- In a rack shuttle, holds the arm drive's planetary reducer in line with the shaft that it turns.
- Datum: the shaft's axis. Four hexagon posts with M6 threads, 10 mm across flats and 100 mm long, end in one plane square to it, at 50 mm above and below the axis and 22 mm to either side.
- Reducer: 60 mm across, centring rim 40 mm in diameter and 3 high, four M5 threads on a 52 mm circle. It sits on the side away from the posts.
- A coupling, 40 mm in diameter, turns between the posts and ends 2 mm short of their plane.
- Torque: 36 N m at the motor's peak, both ways.
- A fitter must be able to take off this part, reducer and motor as one.
- 300 a year.

What matters is that the reducer's axis falls on the shaft's. So the outline, 116 × 66, is only laser-cut from 10 mm 6061, while the 40.05 seat and all the holes are machined in one clamping on the mill.

At 36 N m the four posts, 54.6 from the axis, share 36 / (4 × 0.0546) = 165 N each. Sideways that is little for M6, but it also bends the 100 long posts, with 165 × 0.05 = 8.2 N m at each end. An M6 thread alone would see some 650 MPa from that, so the joints must stay closed. On the end of a 10 hexagon this takes 4.9 kN of clamping force; posts tightened to 7 N m give about 5.8. Countersunk screws hold the plate on them and centre it. Their cones rub more than a flat face, so 7 N m would leave only some 4.6 kN; tightened to 9 N m, they give about 5.9. Their axes lie 20 from the reducer's side, so a key reaches them with the motor in place, and the whole drive comes off together.

The reducer's own M5 screws come from the post side. On their 52 circle the 8.5 heads begin 21.75 from the axis, which passes the coupling's 20. At 10 thick the plate leaves an M5 × 20 screw 10 mm of thread.

The model, in build123d:

```python
"""Reducer plate. Z is the shaft's axis and points away from the posts, which end on z = 0; X is up. The arm reducer sits on the face at z = 10."""

import functools
import math
from collections import namedtuple
from build123d import *

REDUCER_PLATE, POST_PLACES = (116, 66, 10), [(u * 50, v * 22) for u in (-1, 1) for v in (-1, 1)]  # up and across
Gearing = namedtuple("Gearing", "frame ratio pilot circle screw shaft shaft_l length motor_pilot motor_circle motor_shaft motor_shaft_l motor_l")
ARM_GEARING = Gearing(60, 20, 40, 52, 5, 14, 35, 85, 50, 70, 14, 30, 145)
CLEAR = {2: 2.2, 3: 3.4, 4: 4.5, 5: 5.5, 6: 6.6, 10: 10.2}
PILOT_PLAY = 0.05
LEAD_IN = 0.5
UP = (0, 0, 1)


def facing(point, way, across=None):
    """The place at point whose Z points along way."""
    return Location(Plane(point, x_dir=across, z_dir=way))


def ring_of(count, circle, start=0, z=0):
    turns = [math.radians(start + k * 360 / count) for k in range(count)]
    return [(circle / 2 * math.cos(a), circle / 2 * math.sin(a), z) for a in turns]


def section(*corners):
    """Half of a round piece, through corners (diameter, z), or (diameter, z, chamfer)."""
    with BuildSketch() as sketch:
        Polygon(*[(corner[0] / 2, corner[1]) for corner in corners], align=None)
        for d, z, *edge in corners:
            if edge:
                chamfer(sketch.vertices().sort_by_distance((d / 2, z, 0))[0], edge[0])
    return Plane.XZ * sketch.sketch


@functools.cache
def drill_shape(steps):
    with BuildPart() as tool:
        revolve(section((0, 0), *[(d, -depth) for d, depth in steps], *[(0, -steps[-1][1])] * bool(steps[-1][0])), Axis.Z)
    return tool.part


def holes(points, way, steps):
    """Holes whose mouths at points look along way; steps are (diameter, depth) down the hole."""
    tool = drill_shape(steps)
    with Locations(*[facing(point, way) for point in points]):
        add(tool, mode=Mode.SUBTRACT)


def plain(d, depth):
    return (d, 0), (d, depth)


def countersunk(d, depth):
    return (2.24 * d, 0), (CLEAR[d], (2.24 * d - CLEAR[d]) / 2), (CLEAR[d], depth)


length, width, t = REDUCER_PLATE
with BuildPart() as part:
    with BuildSketch():
        RectangleRounded(length, width, 8)
    extrude(amount=t)
    pilot = ARM_GEARING.pilot + PILOT_PLAY
    holes([(0, 0, t)], UP, ((pilot + 2 * LEAD_IN, 0), (pilot, LEAD_IN), (pilot, t)))
    holes(ring_of(4, ARM_GEARING.circle, 45, t), UP, plain(CLEAR[5], t))
    holes([(u, v, t) for u, v in POST_PLACES], UP, countersunk(6, t))

result = part.part
```
